- Encloses a rail-mounted mains power supply forward of its base. Datum: the unit's back, the rail's centre height, mid-width (x).
- Limits: 18 mm wide, neighbours touching; 105 mm high, but 46 beyond depth 47; door at depth 68.
- Base: 18 × 90 mm, seam at depth 8.7. Four barbs 5.8 mm long at heights ±27.3 reach x ±8.25 and catch at depth 11.7. Its lip, 15.4 × 87.4 mm, enters the cover to depth 9.9.
- Board: x −5.7 to −4.7; half height 42.4 to depth 23.5, 34.5 to 33, 30.8 to 45.3, 20.8 to 50.2, 14.4 to 56.
- Terminal screws: x −2 and 3, heights ±38.5, heads at depth 23.9; 3.5 mm screwdriver. Their two bodies span x −4.7 to 5.7 and heights ±33.3 to ±43.3, and end at depth 25.2. Wires enter at the ends, depth 11 to 15.5.
- Front plate: 14.3 × 37.4 × 1.8 mm, centred, finishing at depth 59. Four barbs, x ±6.95, heights ±16.9, catch at depth 51.8.
- 2.7 W of heat; 40 °C around; no finger may reach live parts.
- 100,000 a year.

Neighbours cover both flanks, so the air goes through the ends. I put 1.6 mm vents in the end faces of all three steps. The nose is 45 mm high for the 46 mm window. The middle step is 65 mm, which clears the board inside 1.2 mm walls.

At this volume it is injection moulded, in flame-retardant PC-ABS because mains parts sit inside. Draft of 0.5° takes the width from 18.0 mm at the seam to 17.1 mm at the front.

- **Screw wells:** 4.8 mm holes at 5 mm pitch would leave a 0.2 mm web, too thin to mould. Each pair is joined into a figure eight.
- **Wire mouths:** 3.8 mm wide, too narrow for a finger.
- **Snap windows:** 6.2 × 1.6 mm, with 0.2 mm of play at the barbs' catch faces.
- **Board forks:** 1.2 mm slots grip the board's edge at depth 45.3 over 1.3 mm. Their mouths flare, because the board goes in blind.
- **Front opening:** six pairs of ribs seat the plate; the outer four also hold its barbs.

The part in FreeCAD (millimetres):

```python
"""Cover."""

import FreeCAD as App
import Part
from FreeCAD import Vector
from math import hypot, radians, tan

WIDTH, HEIGHT, DEPTH, SEAM = 18, 90, 59, 8.7
STEPS = [(35, HEIGHT), (47, 65), (DEPTH, 45)]  # front, height; the last is the DIN 43880 nose
NOSE_R = 3
EDGE_R = 0.5
RISER_LEAN = 0.3
WALL = 1.2
PLAY = 0.1
END_PLAY = 0.2
DRAFT = 0.5
SLOPE = tan(radians(DRAFT))
VENT_W, VENT_PITCH, VENT_ANGLE, VENT_SPAN = 1.6, 3.4, 25, 14.4
VENTS = [(33.1, 17.6, 3.2), (45.4, 36.2, 2.4), (55.2, 47.6, 3.2)]  # on each step: front, back, x of one slot
VENT_BAR_X, VENT_BAR_W = -4.7, 2.4
POLE_X, POLE_PITCH, POLE_Z = 0.5, 5, 38.5
WELL_D, WELL_WAIST, WELL_BLEND = 4.8, 2.9, 1.4
WELL_WALL, WELL_END = 1.05, 25.4
MOUTH_W, MOUTH_FRONT, MOUTH_BACK, MOUTH_FUNNEL = 3.8, 16.4, 10, 1
WINDOW_Y, WINDOW_W, WINDOW_L, WINDOW_Z = 11.5, 1.6, 6.2, 27.3  # two in each flank
LABEL_Y, LABEL_W, LABEL_L, LABEL_R, LABEL_DEEP, LABEL_RIM = 27, 26, 45.5, 1.8, 0.25, 60
LIP_H = 1.2
RIB_T = 0.7
FORK_T = 1.2
FORK_GRIP = 1.3
FORK_Z = 29
GUIDE_T, GUIDE_LAP, GUIDE_RAMP, FLARE, FLARE_L = 1, 1.3, 3, 0.5, 1
PLATE_W = 14.3
PLATE_H = 37.4
PLATE_T = 1.8
LEG_X = 6.4
LEG_Z = 16.9
LEG_W = 2.4
LEG_L = 5.4
RUN = 0.15
BLOCK_W = 10.4
BLOCK_OUT = 4.8
BOARD_T = 1
BOARD_TOP = POLE_X - BLOCK_W / 2
BOARD_STEPS = [(23.5, 42.4), (33, 34.5), (45.3, 30.8), (50.2, 20.8), (56, 14.4)]  # front, half height
BOARD_UNDER = BOARD_TOP - BOARD_T
SIDES = (1, -1)


def polygon(points):
    """A face with straight edges between the points."""
    return Part.Face(Part.makePolygon([*points, points[0]]))


def tapered(width, height, length, draft):
    """A block along +y that starts as a centred rectangle and narrows on all sides."""
    x, z, loss = width / 2, height / 2, length * tan(radians(draft))
    return Part.makeWedge(-x, 0, -z, loss - z, loss - x, x, length, z, z - loss, x - loss)


def rounded_rectangle(width, length, radius, z):
    """The outline of a centred rectangle with round corners."""
    x, y = width / 2 - radius, length / 2 - radius
    corners = [(x, y, 0), (-x, y, 90), (-x, -y, 180), (x, -y, 270)]
    arcs = [Part.makeCircle(radius, Vector(cx, cy, z), Vector(0, 0, 1), a, a + 90) for cx, cy, a in corners]
    edges = []
    for arc, following in zip(arcs, arcs[1:] + arcs[:1]):
        edges += [arc, Part.makeLine(arc.Vertexes[-1].Point, following.Vertexes[0].Point)]
    return Part.Wire(edges)


def board_slot(left, mouth, bottom):
    """A slot for the board's edge, flared at its mouth."""
    right, throat = BOARD_TOP + PLAY, mouth + FLARE_L * (1 if bottom > mouth else -1)
    return polygon([Vector(left - FLARE, mouth, 0), Vector(left, throat, 0), Vector(left, bottom, 0),
                    Vector(right, bottom, 0), Vector(right, throat, 0), Vector(right + FLARE, mouth, 0)])


def round_flanks(shell):
    """Rounds the edges of both side faces, except along the seam."""
    flanks = [face for face in shell.Faces if abs(face.normalAt(0, 0).x) > 0.9]
    return shell.makeFillet(EDGE_R, [edge for face in flanks for edge in face.Edges
                                     if abs(edge.CenterOfMass.y + SEAM) > PLAY])


def half_width(depth):
    return WIDTH / 2 - SLOPE * (depth - SEAM)


def stepped(inset):
    """The cover's outside, or with inset = WALL the room in it."""
    half, back = [], SEAM
    for front, height in STEPS:
        lean, z = RISER_LEAN * (front < DEPTH), height / 2 - inset
        half += [(-back, z), (inset + lean - front, z - SLOPE * (front - back))]
        back = front - inset

    def corners(body, depths):
        return [e for e in body.Edges if abs(e.CenterOfMass.x) < 0.01
                and any(abs(e.CenterOfMass.y - y) < 0.01 for y in depths)]

    side = half + [(y, -z) for y, z in reversed(half)]
    body = polygon([Vector(-WIDTH, y, z) for y, z in side]).extrude(Vector(2 * WIDTH, 0, 0))
    body = body.makeFillet(NOSE_R - inset, corners(body, [half[-1][0]]))
    if not inset:
        body = body.makeFillet(EDGE_R + PLAY, corners(body, [half[1][0], half[3][0]]))
    plan = polygon([Vector(s * (half_width(d) - inset), -d, -HEIGHT)
                    for s, d in ((1, SEAM), (-1, SEAM), (-1, DEPTH + 1), (1, DEPTH + 1))])
    body = body.common(plan.extrude(Vector(0, 0, 2 * HEIGHT)))
    return body if inset else round_flanks(body)


def well_outline(radius, y):
    """A figure eight: two circles with a blended waist."""
    blend_z, half = WELL_WAIST / 2 + WELL_BLEND, POLE_PITCH / 2
    reach = hypot(half, blend_z)
    x, z = half * (1 - radius / reach), blend_z * radius / reach
    end, waist = half + radius, blend_z - reach + radius
    arcs = [
        ((x, -z), (end, 0), (x, z)),
        ((x, z), (0, waist), (-x, z)),
        ((-x, z), (-end, 0), (-x, -z)),
        ((-x, -z), (0, -waist), (x, -z)),
    ]
    return Part.Wire([Part.Arc(*[Vector(px, y, pz) for px, pz in arc]).toShape() for arc in arcs])


def wells():
    """The two figure-eight screwdriver wells."""
    front = STEPS[0][0]
    well = Part.makeLoft([well_outline(WELL_D / 2, -front),
                          well_outline(WELL_D / 2 + SLOPE * (front - WELL_END), -WELL_END)], True, True)
    return [well.translated(Vector(POLE_X, 0, s * POLE_Z)) for s in SIDES]


cover = stepped(0).cut(stepped(WALL))

# Wells down to the terminal screws
tube, length = WELL_D / 2 + WELL_WALL, STEPS[0][0] - WALL / 2 - WELL_END
cover = cover.fuse([
    Part.makeCone(tube, tube + SLOPE * length, length, Vector(x, -WELL_END, s * POLE_Z), Vector(0, -1, 0))
    for s in SIDES for x in (POLE_X - POLE_PITCH / 2, POLE_X + POLE_PITCH / 2)
])
cover = cover.cut(wells())

# Forks that take the board's front edge
mouth = FORK_GRIP + FLARE_L - BOARD_STEPS[2][0]
fork_x, fork_y = -WIDTH / 2 + WALL, WALL - STEPS[1][0]
cover = cover.fuse([
    Part.makeBox(BOARD_TOP + FORK_T - fork_x, mouth - fork_y, FORK_T, Vector(fork_x, fork_y, s * FORK_Z - FORK_T / 2))
    for s in SIDES
])
slot = board_slot(BOARD_UNDER - PLAY, mouth, -BOARD_STEPS[2][0]).extrude(Vector(0, 0, 2 * FORK_T))
cover = cover.cut([slot.translated(Vector(0, 0, s * FORK_Z - FORK_T)) for s in SIDES])

# Opening for the front plate, with six pairs of ribs that seat it and hold its barbs
rib = tapered(WALL, RIB_T, PLATE_T + LEG_L - END_PLAY - WALL / 2, DRAFT)
cover = cover.fuse([
    rib.translated(Vector(s * (LEG_X + PLAY + WALL / 2), WALL / 2 - DEPTH, z + t * (LEG_W - RIB_T) / 2))
    for s in SIDES for z in (-LEG_Z, 0, LEG_Z) for t in SIDES
])
plate_w, plate_h = PLATE_W + 2 * PLAY, PLATE_H + 2 * PLAY
cover = cover.cut(Part.makeBox(plate_w, PLATE_T, plate_h, Vector(-plate_w / 2, -DEPTH, -plate_h / 2)))

# Slanted vents in every step
down = App.Rotation(Vector(1, 0, 0), -90)
slant = App.Rotation(Vector(0, 0, 1), VENT_ANGLE)
for (_, height), (front, back, x) in zip(STEPS, VENTS):
    openings = [(-VENT_SPAN / 2, VENT_SPAN / 2)]
    if height == HEIGHT:
        openings = [(-VENT_SPAN / 2, VENT_BAR_X - VENT_BAR_W / 2), (VENT_BAR_X + VENT_BAR_W / 2, VENT_SPAN / 2)]
    slots = []
    for x0, x1 in openings:
        opening = tapered(x1 - x0, front - back, 1.5 * WALL, 2 * DRAFT)
        opening.Placement = App.Placement(Vector((x0 + x1) / 2, -(front + back) / 2, height / 2), down)
        for i in range(-4, 5):
            slot = tapered(VENT_W, DEPTH, 1.5 * WALL, 2 * DRAFT)
            slot.Placement = App.Placement(Vector(x + i * VENT_PITCH, -front, height / 2), slant * down)
            slots.append(opening.common(slot))
    slots = [slot for slot in slots if slot.Volume > WALL * VENT_W ** 2 / 2]
    cover = cover.cut(slots + [slot.mirror(Vector(0, 0, 0), Vector(0, 0, 1)) for slot in slots])

# Ribs on both end walls steer board and terminals in between them
front, back, wall = WALL - STEPS[0][0], -SEAM - LIP_H - END_PLAY, HEIGHT / 2 - WALL
for s, face, edge in ((-1, BOARD_UNDER, BOARD_STEPS[0][1]), (1, BOARD_TOP + BLOCK_W, POLE_Z + BLOCK_OUT)):
    rise, inner = SLOPE * (back - front), face + s * RUN
    tilt = App.Placement(Vector(0, 0, edge - GUIDE_LAP), App.Rotation(Vector(1, 0, 0), DRAFT))
    points = [(inner - s * rise, front), (inner, back - GUIDE_RAMP), (inner + s * FLARE, back),
              (inner + s * GUIDE_T, back), (inner + s * (GUIDE_T + rise), front)]
    rib = polygon([tilt.multVec(Vector(x, y, 0)) for x, y in points])
    rib = rib.extrude(Vector(0, 0, wall + END_PLAY - edge + GUIDE_LAP))
    cover = cover.fuse([rib, rib.mirror(Vector(0, 0, 0), Vector(0, 0, 1))])

# Wire mouths, with a funnel at the back
top, under = HEIGHT / 2, HEIGHT / 2 - WALL - 2 * PLAY
for x in (POLE_X - POLE_PITCH / 2, POLE_X + POLE_PITCH / 2):
    points = [(-MOUTH_FRONT, top), (-MOUTH_FRONT, under), (-MOUTH_BACK - MOUTH_FUNNEL, under), (-MOUTH_BACK, top)]
    cover = cover.cut([
        polygon([Vector(x - MOUTH_W / 2, y, s * z) for y, z in points]).extrude(Vector(MOUTH_W, 0, 0))
        for s in SIDES
    ])

# Snap windows and the recess for the rating label
cover = cover.cut([
    Part.makeBox(2 * WIDTH, WINDOW_W, WINDOW_L, Vector(-WIDTH, -WINDOW_Y - WINDOW_W, s * WINDOW_Z - WINDOW_L / 2))
    for s in SIDES
])
rim = WALL / 2 * tan(radians(LABEL_RIM))
label = Part.makeLoft([
    rounded_rectangle(LABEL_W, LABEL_L, LABEL_R, 0),
    rounded_rectangle(LABEL_W + 2 * rim, LABEL_L + 2 * rim, LABEL_R + rim, WALL / 2),
], True, True)
label.Placement = App.Placement(
    Vector(half_width(LABEL_Y) - LABEL_DEEP, -LABEL_Y, 0),
    App.Rotation(Vector(SLOPE, 1, 0), Vector(0, 0, 1), Vector(1, -SLOPE, 0)),
)
cover = cover.cut(label)

result = cover.removeSplitter()
Part.show(result)
```
